In a robot's neck, a servo turns a hollow hub through a sliding coupling. This part is the coupling's driving half, fixed to the servo's horn. Heights count from the horn's face.

- Horn: 20 mm across, four M3 threads on a 14 mm circle, and a central recess 8 mm across and 1.5 deep. The head of the horn's centre screw, 5.5 across, stands 0.5 above the face.
- Driven disc: 19.5 mm across, underside at 5.5, with a straight slot 4 wide and 3 deep across its full width. The disc rests on this part.
- The hub's bore, 21.5 mm, surrounds everything from height 1 upward, and may sit 0.7 mm off the servo's axis.
- Torque: 1.9 N m at stall, both ways, with little backlash.
- Three pieces a year.

The part must centre on the horn, pass 1.9 N m and let the disc slide. It is turned from 6061 aluminium, and the flanks of its tongue are then milled.

A pilot 7.9 mm across and 1 mm long centres it in the horn's recess. The 3 mm flange is 20 mm across, which leaves 0.75 mm to the hub's bore, enough for the 0.7 mm offset. A 6.2 mm pocket, 1.5 deep above the horn's face, clears the centre screw.

The tongue runs across the full 20 mm, since length lowers the pressure from a given torque. It is 3.97 wide for 0.03 mm of play in the slot, and its top at 8.5 carries the slot's floor. The top edges have 0.5 mm chamfers to lead the disc on.

Four M3 button screws fit beside the tongue with about 0.1 mm to spare. Their heads end at 4.65, below the disc.

The part in CadQuery (millimetres):

```python
"""Coupling dog."""

import cadquery as cq

CLEAR = {2: 2.4, 2.5: 2.9, 3: 3.4}
HORN_D = 20
HORN_PCD = 14
HORN_SCREW_ROOM = 6.2
HORN_PILOT_D = 7.9
HORN_PILOT_L = 1
SLOT_W = 4
TONGUE_PLAY = 0.03
TONGUE_LEAD = 0.5
DOG_T, DOG_H, DOG_RELIEF = 3, 8.5, 1.5  # its flange, its tongue's top, and room for the horn's centre screw
TONGUE_W = SLOT_W - TONGUE_PLAY

edge = 0.3
pilot = (
    cq.Workplane("XY")
    .circle(HORN_PILOT_D / 2)
    .extrude(-HORN_PILOT_L)
    .faces("<Z")
    .edges()
    .chamfer(edge)
)

sides = (
    cq.Workplane("XY", origin=(0, 0, DOG_T))
    .pushPoints([(0, side * (TONGUE_W + HORN_D) / 2) for side in (-1, 1)])
    .rect(2 * HORN_D, HORN_D)
    .extrude(DOG_H)
)

screw_room = (
    cq.Workplane("XY", origin=(0, 0, -HORN_PILOT_L))
    .circle(HORN_SCREW_ROOM / 2)
    .extrude(HORN_PILOT_L + DOG_RELIEF)
)

horn_holes = (
    cq.Workplane("XY")
    .polarArray(HORN_PCD / 2, 45, 360, 4)
    .circle(CLEAR[3] / 2)
    .extrude(DOG_T)
)

result = (
    cq.Workplane("XY")
    .circle(HORN_D / 2)
    .extrude(DOG_H)
    .cut(sides)
    .faces(">Z")
    .edges("|X")
    .chamfer(TONGUE_LEAD)
    .union(pilot)
    .cut(screw_room)
    .cut(horn_holes)
)
```
